Right-hand leg and skid of a 101 kg spraying drone. Datum: ground at z = 0, y forward, x to the right.

- Two sockets, bore 25.5 mm, hold its ends. Their tops are at (150, −256, 565) and (165, 330, 462). The bores stop 6 mm below the tops, along the axes. Both sockets lean 8.5° outward going down; the rear one rakes 20° backward and the front one 20° forward.
- An M5 bolt crosses each socket 36 mm down its axis, level and square to it.
- Crossbar clamps grip both legs at z = 255, each with an M5 through bolt that is square to the leg and to x.
- Two rubber feet, 50 mm long and 35 mm outside, sit on the skid at y = −310 and 347 and need straight tube.
- Worst landing: 991 N up on each foot.
- Wet, muddy, exposed to chemicals; 30,000 a year.

Both legs and the skid lie in one plane, so a single tube with two bends makes them all and leaves no joint near the ground. The sockets fix the outside at 25.4 mm.

The legs rake 20° away from each other, so each bend turns through 110°. At a centreline radius of 80 mm the bend uses 114 mm of skid, which leaves 7 to 8 mm of straight tube beyond each foot. At 90 mm both feet would sit partly on the bends, by 6 to 7 mm.

The worst section is the outermost point of the bend, 113 mm from the foot's middle: 991 N x 113 mm = 112 N m. A 1.5 mm wall gives 636 mm³, so 176 MPa. 6061 yields at about 275 MPa once aged, but bends badly in that state; the tube is bent unaged (T4) over a mandrel, then aged and drilled. Four 5.3 mm cross holes take the M5 bolts. Anodising protects it.

The model, in build123d:

```python
"""Right landing hoop, drawn upright in the YZ plane, without its 8.5° lean. Its origin is on the skid's axis, at (232, 0, 17.5) from the drone's datum."""

from math import cos, radians, sin, tan
from types import SimpleNamespace
from build123d import *

SIDES = (1, -1)
REAR = SimpleNamespace(way=-1, origin=(180, -282, 620), heading=-32, droop=2, length=792, lean=10.5, twist=4,
                       floor=565, rim=674, inner=-215, outer=-345, half=112, leg_y=-256, seal=19,
                       ears=[(70, -354), (203, -222)], pillar_x=66, board=(190, 100), board_y=-280,
                       posts=[(88, 43), (88, -43)], ports=[(110, -240, 16), (112, -300, 16)])
FRONT = SimpleNamespace(way=1, origin=(195, 358, 519), heading=29, droop=1.5, length=715, lean=8.5, twist=-9,
                        floor=462, rim=570, inner=292, outer=470, half=118, leg_y=330, seal=14,
                        ears=[(100, 478), (210, 300)], pillar_x=60, board=(200, 140), board_y=378,
                        posts=[(93, 63), (93, 0), (93, -63)], ports=[(120, 420, 16)])
LEG_D, LEG_WALL, LEG_BEND, LEG_LEAN, LEG_RAKE, LEG_X = 25.4, 1.5, 80, 8.5, 20, 150
FOOT_D = 35
LEG_TOP = 6
LEG_BOLT_Z = -36
BAR_Z = 255


def leg_place(end, side, z):
    """On a leg's axis at height z, with Z up the leg."""
    up = Vector(-side * sin(radians(LEG_LEAN)), -end.way * tan(radians(LEG_RAKE)), cos(radians(LEG_LEAN))).normalized()
    top = Vector(side * (LEG_X + (REAR.floor - end.floor) * tan(radians(LEG_LEAN))), end.leg_y, end.floor)
    return top + up * ((z - end.floor) / up.Z), up


def facing(origin, up, toward):
    """A place with Z along up, and X as nearly along toward as can be."""
    up, toward = Vector(up).normalized(), Vector(toward)
    return Plane(origin, toward - up * toward.dot(up), up).location


def spot(place, x=0, y=0, z=0):
    return list((place * Pos(x, y, z)).position)


def way(place, x=0, y=0, z=0):
    return list((Vector(*spot(place, x, y, z)) - place.position).normalized())


def on_y(y):
    """Sketches lie in x and z, and grow toward -y."""
    return Plane.XZ.offset(-y).location


def on_z(z):
    return Pos(0, 0, z)


LEGS = [(end, side) for side in SIDES for end in (REAR, FRONT)]
LEG_SOCKETS = [facing(*leg_place(end, side, end.floor), (0, 0, 1)) for end, side in LEGS]
LEG_BOLT = on_z(LEG_BOLT_Z) * on_y(0)
TEES = [facing(*leg_place(end, side, BAR_Z), (-side, 0, 0)) for end, side in LEGS]
SKID_X = leg_place(REAR, 1, FOOT_D / 2)[0].X
HOOPS = [Pos(side * SKID_X, 0, FOOT_D / 2) * Rot(Y=-side * LEG_LEAN) for side in SIDES]


def outline(points, radius=0):
    area = sum(a[0] * b[1] - a[1] * b[0] for a, b in zip(points, points[1:] + points[:1]))
    with BuildSketch() as sketch:
        Polygon(*(points if area > 0 else points[::-1]), align=None)
        if radius:
            fillet(sketch.vertices(), radius)
    return sketch.sketch


def turned(profile, place=Location()):
    """A profile of (radius, z) revolved about a place's Z."""
    with BuildPart() as solid:
        revolve(Plane.XZ * outline(profile), Axis.Z)
    return place * solid.part


def hole(place, d, depth, **more):
    """A drilled hole that starts at a place and runs down its Z."""
    return dict(at=spot(place), along=way(place, z=-1), d=d, depth=depth, **more)


def drill(holes):
    tools = []
    for h in holes:
        r, depth = h.get("ream", h["d"]) / 2, h["depth"]
        profile = [(r, depth), (0, depth + 0.6 * r), (0, 0)]
        profile += [(h["tap"] / 2, 0), (h["tap"] / 2, h["tap_depth"]), (r, h["tap_depth"])] if "tap" in h else [(r, 0)]
        tools.append(turned(profile, Plane(tuple(h["at"]), z_dir=tuple(h["along"])).location))
    add(tools, mode=Mode.SUBTRACT)


def hoop_corners():
    """The hoop's centre line in its own plane, from the rear leg's top to the front leg's."""
    heights = ((REAR, REAR.floor), (REAR, FOOT_D / 2), (FRONT, FOOT_D / 2), (FRONT, FRONT.floor))
    points = [leg_place(end, 1, z) for end, z in heights]
    return [(HOOPS[0].inverse() * Pos(at - up * LEG_TOP * (k in (0, 3)))).position for k, (at, up) in enumerate(points)]


def hoop_holes(number):
    legs = slice(2 * number, 2 * number + 2)
    places = [socket * LEG_BOLT for socket in LEG_SOCKETS[legs]] + [tee * on_y(0) for tee in TEES[legs]]
    return [hole(HOOPS[number].inverse() * place * on_z(LEG_D / 2), 5.3, LEG_D + 3) for place in places]


number = 0

corners = hoop_corners()
with BuildPart() as hoop:
    with BuildLine() as path:
        FilletPolyline(*corners, radius=LEG_BEND)
    with BuildSketch(Plane(corners[0], z_dir=corners[1] - corners[0])):
        Circle(LEG_D / 2)
        Circle(LEG_D / 2 - LEG_WALL, mode=Mode.SUBTRACT)
    sweep(path=path.line)
    drill(hoop_holes(number))

result = hoop.part
```
